The upper jaw of a handle clamp for an umbrella holder is yours. Take the centre of its jaw face as datum.

Two M6 bolts pass through it, 50 mm apart. Its back lies against a flat bar, 70 mm long and 17.5 wide, that has a 22.5 mm wide notch across its middle, so the plate is unsupported there. Up to 1,000 N comes through the middle of the jaw from a cart handle, 19 to 28 mm round or up to 30 mm flat.

A rubber liner, 26 × 16 mm, sits in the jaw, flush with its face. It is 1 mm thick, and its back follows a 13.5 mm radius centred 11.3 mm in front of the face. Four keys on it, 9.3 × 2.8 mm with rounded ends, reach 3.5 mm behind the face, centred 7.5 mm either side along the plate and 3.75 mm across. They must grip.

Thickness is limited to 9 mm by the bolts' length. Outdoors, 50,000 a year.

Over the notch the plate is a short beam: 500 N × 11.25 mm = 5.6 N m at the middle. At 8 mm thick it keeps 5.8 mm behind the round seat, so a 20 mm width gives 112 mm³ and about 50 MPa. Damp PA6-GF30 breaks near 110, so I mould it in that, with a straight-pull tool.

The plate is 70 × 20 mm. It is hollowed 4 mm deep from the jaw's side, which leaves the back smooth and flat against the bar. What stays solid is what carries load: a 28 mm long pad under the liner, a boss round each 6.6 mm bolt hole, 3.5 mm walls and 2 mm ribs.

A recess 34 mm wide and 1 mm deep takes the liner, with the round seat in its middle. The four key pockets are 9 × 2.5 mm, 0.3 mm under the keys' size each way, and have no draft, so they grip along their depth. They also core the pad.

The part in CadQuery (millimetres):

```python
"""Clamp plate."""

import math

import cadquery as cq

DRAFT = 1
STEEP_DRAFT = 3
RIB = 2
EDGE_R, ROOT_R, BREAK_R = 1, 0.8, 0.5
M6_CLEAR = 6.6
BOLT_SPACING = 50
BAR_L = 70
PLATE_W, PLATE_CORNER, RECESS_W, RECESS_DEPTH = 20, 1.5, 34, 1
PLATE_T, RECESS_SEAT = 8, 2.2
PLATE_WALL, PLATE_HOLLOW, SEAT_PAD = 3.5, 4, 28  # cored from the jaw's side, beside a pad for the liner
LINER_T = RECESS_DEPTH
KEY_L, KEY_W, KEY_PITCH, KEY_ROWS = 9, 2.5, 15, 7.5  # four pockets core the pad and take the liner's keys
HANDLE_D = 25  # a round cart handle of this size fills the lined seat; the rubber gives to those of 19 to 28
SEAT_R, SEAT_BLEND_R = HANDLE_D / 2 + LINER_T, 9.5


def jaw_opening(width, depth, seat_depth):
    """A flat recess for flat handles, with a round seat in its middle."""
    top = width / 2 - depth * math.tan(math.radians(STEEP_DRAFT))
    # the blends touch the flat at blend_x and the seat at (seat_x, seat_y)
    centre_y = seat_depth - SEAT_R
    reach = SEAT_R + SEAT_BLEND_R
    rise = depth + SEAT_BLEND_R - centre_y
    blend_x = math.sqrt(reach**2 - rise**2)
    seat_x = blend_x * SEAT_R / reach
    seat_y = centre_y + rise * SEAT_R / reach
    return (
        cq.Workplane("XZ")
        .moveTo(-width / 2, 0)
        .lineTo(-top, depth)
        .lineTo(-blend_x, depth)
        .tangentArcPoint((-seat_x, seat_y), relative=False)
        .threePointArc((0, seat_depth), (seat_x, seat_y))
        .tangentArcPoint((blend_x, depth), relative=False)
        .lineTo(top, depth)
        .lineTo(width / 2, 0)
        .close()
    )


def liner_keys(reach, oversize=0):
    """The four keys on a liner's back, or their pockets in a plate; they grip, and so have no draft."""
    return (
        cq.Workplane("XY")
        .rarray(KEY_PITCH, KEY_ROWS, 2, 2)
        .slot2D(KEY_L + oversize, KEY_W + oversize)
        .extrude(reach)
        .faces(">Z")
        .edges()
        .fillet(BREAK_R)
    )


plate = (
    cq.Workplane("XY")
    .placeSketch(cq.Sketch().rect(BAR_L, PLATE_W).vertices().fillet(PLATE_CORNER))
    .extrude(PLATE_T, taper=DRAFT)
    .faces(">Z")
    .edges()
    .fillet(BREAK_R)
)

# hollow, with ribs, the liner's pad and a boss round each bolt
hollow = (
    cq.Workplane("XY")
    .placeSketch(
        cq.Sketch()
        .rect(BAR_L - 2 * PLATE_WALL, PLATE_W - 2 * PLATE_WALL)
        .vertices()
        .fillet(EDGE_R)
    )
    .extrude(PLATE_HOLLOW, taper=DRAFT)
    .faces(">Z")
    .edges()
    .fillet(ROOT_R)
)
floor = cq.Workplane("XY", origin=(0, 0, PLATE_HOLLOW))
long_rib = floor.rect(BAR_L - PLATE_WALL, RIB).extrude(-PLATE_HOLLOW, taper=DRAFT)
pad = floor.rect(SEAT_PAD, PLATE_W - PLATE_WALL).extrude(-PLATE_HOLLOW, taper=DRAFT)
cross_ribs = (
    floor.rarray(BOLT_SPACING, 1, 2, 1)
    .rect(RIB, PLATE_W - PLATE_WALL)
    .extrude(-PLATE_HOLLOW, taper=DRAFT)
)
bosses = (
    floor.rarray(BOLT_SPACING, 1, 2, 1)
    .circle(M6_CLEAR / 2 + RIB)
    .extrude(-PLATE_HOLLOW, taper=DRAFT)
)
plate = (
    plate.cut(hollow)
    .union(long_rib)
    .union(pad)
    .union(cross_ribs)
    .union(bosses)
    .cut(liner_keys(PLATE_HOLLOW))
)

# handle recess and bolt holes
plate = (
    plate.cut(jaw_opening(RECESS_W, RECESS_DEPTH, RECESS_SEAT).extrude(PLATE_W, both=True))
    .faces(">Z")
    .workplane(origin=(0, 0, PLATE_T))
    .rarray(BOLT_SPACING, 1, 2, 1)
    .hole(M6_CLEAR)
)

result = plate
```
